High in a robot's body, this part joins the neck's turning unit and its motor to two folded steel uprights.

Datum: the neck axis; x to the side, y to the back.
- Uprights: level flanges 42 mm wide reach in to x = 43 on each side, with M4 threads at x = 50, y = 13 and -13.
- Neck housing, on top: four feet, about 10 mm across, at (±31.2, -7) and (±22.6, 22.6), held by M3 screws from above; two 3 mm pegs at (±30.8, 8.8).
- Motor, below: 25 mm body at y = 32, boss 7 mm, two M3 threads 17 mm apart.
- The gears need the motor's boss 32 mm from the neck axis, true to a few hundredths.
- A spindle end, 25 mm across, and leads pass through the middle.
- Worst load: 150 N down, 106 mm off the axis.
- 2,000 a year.

Every neighbour meets this part on a level face, so a flat plate does the job: 2 mm sheet, drawn in DC01 but to be changed to HC300LA for the load below, laser-cut, zinc-plated, with no bends and no press tool to pay for.

The load gives 150 x 0.106 = 16 N m. Sideways, one edge then carries about 260 N from the feet to an upright (150 / 2 + 16 / 0.086). The flange begins at x = 43. The front feet end at about 36, so the sheet spans only 7 mm there; the rear feet leave 15 mm. With half the force on each: 130 x 7 + 130 x 15 = 2,900 N mm on the flange's width of 42 mm, or some 100 MPa. DC01 yields at 140 or more. Fore and aft is harder: the rear feet pull up with about 250 N each, and there the sheet is held only by the screws, 27 mm further out. As a plain cantilever that is 250 x 27 = 6,800 N mm at the screws, where the sheet is 56 mm wide less two holes of 4.5: some 220 MPa, which is more than DC01 is sure to bear. The clamped feet relieve it by an unknown share, but one plate that passes a test does not vouch for the next batch of DC01. So the plate as drawn misses this load, and its steel must change to HC300LA, also 2 mm: that yields at 300 or more and is still soft enough for clinched nuts. The pull is not spread evenly over the sheet, so that case is still to be tested before the part is released.

Laser holes are good enough for the screws but not for the gears. The hole for the motor's boss (7.05) and the two for the pegs (3.05) are reamed in one jig, so the centre distance comes from the jig. The feet screw into clinched M3 nuts, as 2 mm of sheet is too thin for a thread.

The outline is 124 mm wide and runs back to y = 48, round the motor. The middle hole is 28 mm.

CAD program (CadQuery, mm):

```python
"""Deck."""

import math
import cadquery as cq

STEEL = 2
UPRIGHT_SCREW_Y = 13
DECK_SCREW_X = 50
MODULE = 0.8
GEAR_TEETH = 60
PINION_TEETH = 20
PAN_MOTOR_Y = MODULE * (GEAR_TEETH + PINION_TEETH) / 2
PAN_MOTOR_HOLES, PAN_MOTOR_BOSS = 17, 7  # 25 mm gearmotor: two M3 at 17, 4 mm shaft flatted to 3.5
FINGER_W = 6
PAN_STOP = 62.5
LEG_R = 32
LEG_D = 10.5
LEG_ANGLES = (PAN_STOP + math.degrees(math.asin((FINGER_W + LEG_D) / 2 / LEG_R)), 135)  # from the front; the first pair are the hard stops
DOWEL_D = 3
DOWEL_PLAY = 0.05
PEG_ANGLE = 106
CLINCH = {3: (4.2, 6.3, 1.5), 4: (5.4, 7.9, 2)}  # self-clinching nuts: hole, body, height


def polar(radius, degrees):
    return radius * math.cos(math.radians(degrees)), radius * math.sin(math.radians(degrees))


def both(points):
    """The points and their mirror images about the middle plane."""
    return [(side * p[0], *p[1:]) for p in points for side in (1, -1)]


DECK_SCREWS = both([(DECK_SCREW_X, y) for y in (UPRIGHT_SCREW_Y, -UPRIGHT_SCREW_Y)])


def legs():
    return [polar(LEG_R, side * a - 90) for a in LEG_ANGLES for side in (1, -1)]


def pegs():
    """With the pan motor's boss they fix the gears' centres; all three stand in reamed holes of the deck."""
    return [polar(LEG_R, side * PEG_ANGLE - 90) for side in (1, -1)]


result = (
    cq.Workplane("XY")
    .polyline([(-62, -24), (62, -24), (62, 24), (24, 48), (-24, 48), (-62, 24)])
    .close()
    .extrude(STEEL)
    .edges("|Z")
    .fillet(6)
    .faces(">Z")
    .workplane(origin=(0, 0, 0))
    .pushPoints([(0, 0)])
    .hole(28)
    .pushPoints(both([(PAN_MOTOR_HOLES / 2, PAN_MOTOR_Y)]))
    .hole(3.4)
    .pushPoints(DECK_SCREWS)
    .hole(4.5)
    .pushPoints(legs())
    .hole(CLINCH[3][0])
    .pushPoints([(0, PAN_MOTOR_Y)])
    .hole(PAN_MOTOR_BOSS + DOWEL_PLAY)
    .pushPoints(pegs())
    .hole(DOWEL_D + DOWEL_PLAY)
)
```
